A 3 ml syringe serves as a hydraulic cylinder in a toy excavator. Two of your plates, one on each side and 10.6 mm apart, hold it and let it swing on a 2 mm shaft.

Zero is the shaft. The syringe's axis runs 13.5 to the side of it, which leaves room for nozzle and hose. Along that axis:
- a cross piece, 2.5 thick with tabs 6 wide, is centred at 0;
- the barrel, 10.4 in diameter, starts at 1.75;
- its finger flange, 1.6 thick, is centred at 68.95. It measures 12 across its flats, and its wings reach out 21 across the pair.

The syringe pushes and pulls with up to 7.2 N. A cable tie 2.5 wide will hold the pair together and must not slide off over the flange. The pair swings in a gap of 16.6. 80,000 a year.

The flange is the only strong shoulder on the syringe, so it should carry the thrust both ways. A slot of 1.8 × 12.2 mm in each plate takes it, with 2.6 mm of wood ahead of the slot.

The gap allows 3 mm a plate; 2.5 mm plywood leaves 0.5 of play on each side. The laser cuts an L: an arm 10.5 wide along the barrel, and a foot 9.5 wide down to the 2.2 mm shaft hole. The offset bends the foot by 3.6 × 13.5 = 49 N mm, or 1.3 MPa, and a 3 mm radius eases the inner corner.

At the flange the arm widens to a head of 15 mm, which leaves 1.4 mm beside the slot. The head's rear shoulders also stop the cable tie from sliding forward. A slot of 2.7 × 6.2 mm, level with the shaft, receives the cross piece.

The model, in build123d:

```python
"""Cradle plate. L-shaped, with the pivot in its foot at the origin. The slot in its head takes the barrel's flange, and so the thrust."""

from build123d import *

PLY = 2.5
TAB_PLAY = 0.2
SLOT_W = PLY + TAB_PLAY
NARROW_TAB = 6
PIVOT_D = 2.2
FLANGE_T = THUMB_T = 1.6
CYLINDER = dict(ml=3, ticks=30, long_every=5, bore=9, outside=10.4, length=68, flange=(12, 14, 21),
                piston=6, lips=2, rod=80.5, rib=0.7, neck=(18, 6), thumb=12.5)
CRADLE_W, CRADLE_OFFSET, CRADLE_FOOT, CRADLE_TOE, CRADLE_R = 10.5, 13.5, 9.5, 6.5, 3
CRADLE_HEAD_W, CRADLE_HEAD_LEN, CRADLE_HEAD_END = 15, 8.5, 3.5
NOSE_GAP = 0.5
BARREL_AT = PLY / 2 + NOSE_GAP
FLANGE_AT = BARREL_AT + CYLINDER["length"] - FLANGE_T / 2

end = FLANGE_AT + CRADLE_HEAD_END
with BuildPart() as plate:
    with BuildSketch() as outline:
        with Locations((0, -CRADLE_TOE)):
            Rectangle(CRADLE_FOOT, CRADLE_TOE + CRADLE_OFFSET + CRADLE_W / 2, align=(Align.CENTER, Align.MIN))
        with Locations((end, CRADLE_OFFSET)):
            Rectangle(end, CRADLE_W, align=(Align.MAX, Align.CENTER))
            Rectangle(CRADLE_HEAD_LEN, CRADLE_HEAD_W, align=(Align.MAX, Align.CENTER))
        corner = outline.vertices().sort_by_distance((CRADLE_FOOT / 2, CRADLE_OFFSET - CRADLE_W / 2, 0))[0]
        fillet([corner, *outline.vertices().group_by(Axis.Y)[0]], CRADLE_R)
        with Locations((0, CRADLE_OFFSET)):
            Rectangle(SLOT_W, NARROW_TAB + TAB_PLAY, mode=Mode.SUBTRACT)
        with Locations((FLANGE_AT, CRADLE_OFFSET)):
            Rectangle(FLANGE_T + TAB_PLAY, CYLINDER["flange"][0] + TAB_PLAY, mode=Mode.SUBTRACT)
        Circle(PIVOT_D / 2, mode=Mode.SUBTRACT)
    extrude(amount=PLY)

result = plate.part
```
